A switch's drive shaft moves two links. Each link is held in a fork made of two equal cranks, one on either side of it; we need that crank.

- Shaft: 12 mm, S355 steel. The crank is fixed to it permanently.
- Link pin: 6 mm, its axis 33 mm from the shaft's.
- Fork: 3 mm between the cranks, for a 2.5 mm link that must swing freely.
- Closed, the crank points back and 35 degrees up. It then turns 95 degrees, up and forwards. The mounting panel is 37 mm behind the shaft's axis.
- Live plates have their edges 15 mm to each side of the fork's middle. Earthed metal must keep 8 mm of air from them. The pin stands 2.2 mm out of the fork, and the shaft has 0.3 mm of end play.
- Load: if a blade jams, up to 2.75 kN at the pin on each crank, in a line 12.3 mm off the shaft's axis.

The switch runs in a dry cabinet. We need 40,000 cranks a year.

Two flat cheeks make a fork without any bending or milling, and a die pierces and blanks them in quantity. S355 welds to the shaft, and the zinc goes on after welding.

Air to the live plates limits the thickness. With 2 mm cheeks the fork reaches 3.5 mm from its middle and the pin 5.7 mm, which leaves 9.3 mm, or 9.0 mm after end play. Cheeks of 3 mm would leave 8.0 mm and no margin. Strength allows the thin sheet: 2,750 N on a 6 mm pin and 2 mm of steel is 229 MPa of bearing pressure.

The outline narrows from 20 mm at the shaft to 16 mm at the pin. Closed, the pin is 33 x cos 35° = 27 mm behind the shaft, so the tip ends at 35 mm, 2 mm short of the panel. A tip 20 mm wide would touch it. The wide end leaves 3.9 mm of steel round the 12.2 mm shaft hole. The pin hole is 6.2 mm.

The part in OpenSCAD (millimetres):

```openscad
// Crank.

$fn = 96;

PLAY = 0.2;  // shaft and pin in their punched holes
SHAFT_D = 12;
CRANK_L = 33;
CRANK_W = 20;
CRANK_TIP = 16;
CRANK_T = 2;
WELD_HOLE = SHAFT_D + PLAY;
PIN_D = 6;

eps = 0.01;

// A face round two eyes of these widths, the first at the origin and the second along x.
module lever(length, near, far) {
    hull() {
        circle(d = near);
        translate([length, 0]) circle(d = far);
    }
}

module arm(length, tip, thickness, pin) {
    difference() {
        linear_extrude(thickness) lever(length, CRANK_W, tip);
        translate([0, 0, -eps])
            cylinder(d = WELD_HOLE, h = thickness + 2 * eps);
        translate([length, 0, -eps])
            cylinder(d = pin + PLAY, h = thickness + 2 * eps);
    }
}

arm(CRANK_L, CRANK_TIP, CRANK_T, PIN_D);
```
